Coarse focus on this microscope head is done by hand: the objective screws up or down by 1.5 mm from its middle position and is then locked. This adapter joins the objective to its holder.

All heights are on the optical axis, from the holder's underside.

- Holder: 6 mm thick, threaded M25 x 0.75 right through. A fixed flange lies 1 mm above its top, and the adapter must never touch it.
- Lock ring: 3 mm thick, 30 mm across, same thread, tightened up against the holder's underside. It needs its full thread at every setting.
- Objective: RMS thread (20.32 mm, 36 threads an inch), about 2 N. At mid range its shoulder must seat 11 mm below the datum.
- Light passes along the axis.

The setting is changed by hand, in a clean room at 20 ±1 °C. We build 20 stages a year with one adapter each.

Two threads on one axis make this a turned part. I choose C360 brass, which cuts fine threads cleanly and runs well in an aluminium holder.

The M25 thread is 9 mm long and sits half above and half below the holder's underside at mid range. The upper 4.5 mm rises to 6 mm at the top of the travel, level with the holder and 1 mm short of the flange. At the bottom 3 mm, or four threads, are still engaged. The lower 4.5 mm is the lock ring's 3 mm plus the 1.5 mm of travel, so the ring always has its full thread.

One turn moves the objective 0.75 mm; the whole range is two turns each way.

Below the thread a relief, 2 mm long and 23.8 mm across, lets the threading tool run out. It leaves 1.7 mm of wall outside the RMS thread's 20.32 mm. A 30 mm collar, 4.5 mm high, gives the fingers a grip, and its lower face seats the objective 11 mm down.

The collar alone would let the adapter touch the flange. Turned 1 mm past the top of its travel, or one turn and a third, it would meet the flange; the collar would come up against the lock ring only 1 mm later. So a plain brass stop ring, 1.5 mm thick, 25.5 mm in the bore and 30 mm across, is slipped over the thread and bonded on top of the collar, under the lock ring. The adapter then stops 2 mm above mid range, with 0.5 mm left to the flange. The ring is a piece of its own because the threading tool needs the whole relief open; it goes on after the thread is cut.

The part in build123d (millimetres):

```python
"""Objective adapter."""

from build123d import *

ON, UNDER = (Align.CENTER, Align.CENTER, Align.MIN), (Align.CENTER, Align.CENTER, Align.MAX)
BEAM_Z = 168
LENS_X, LENS_Y, LENS_Z = 436, 54, 236
LENS = Pos(LENS_X, LENS_Y, LENS_Z)
TURRET_M = 25
RMS_D = 20.32
ROOF_T = 4
FLANGE_T = 3
CARRIER_T = 6
COLLAR_D = 30
CARRIER = LENS * Pos(0, 0, -ROOF_T - FLANGE_T - 1)
PARFOCAL, WAFER_Z = 45, BEAM_Z - 2  # objective's shoulder to wafer; the wafer, on its chuck, passes 2 under the beam that carries the microscope head
COLLAR_T = CARRIER.position.Z - CARRIER_T - PARFOCAL - WAFER_Z  # at mid stroke; chuck and objective are the user's
COARSE, FOCUS_RING_T = 1.5, 3  # coarse focus: the objective's adapter screws so far up or down, and a ring locks it
STOP_RING_T, STOP_RING_BORE = 1.5, 25.5  # meets the lock ring before the thread's top meets the flange

with BuildPart() as adapter:
    with Locations((0, 0, -FOCUS_RING_T - COARSE)):
        Cylinder(TURRET_M / 2, FOCUS_RING_T + CARRIER_T, align=ON)
        Cylinder(TURRET_M / 2 - 0.6, 2, align=UNDER)  # thread relief
    with Locations((0, 0, -COLLAR_T)):
        Cylinder(COLLAR_D / 2, COLLAR_T - FOCUS_RING_T - COARSE - 2, align=ON)
    with BuildSketch(Plane.XY.offset(-FOCUS_RING_T - COARSE - 2)):  # stop ring, bonded on the collar once the thread is cut
        Circle(COLLAR_D / 2)
        Circle(STOP_RING_BORE / 2, mode=Mode.SUBTRACT)
    extrude(amount=STOP_RING_T)
    Hole(RMS_D / 2)

result = adapter.part
```
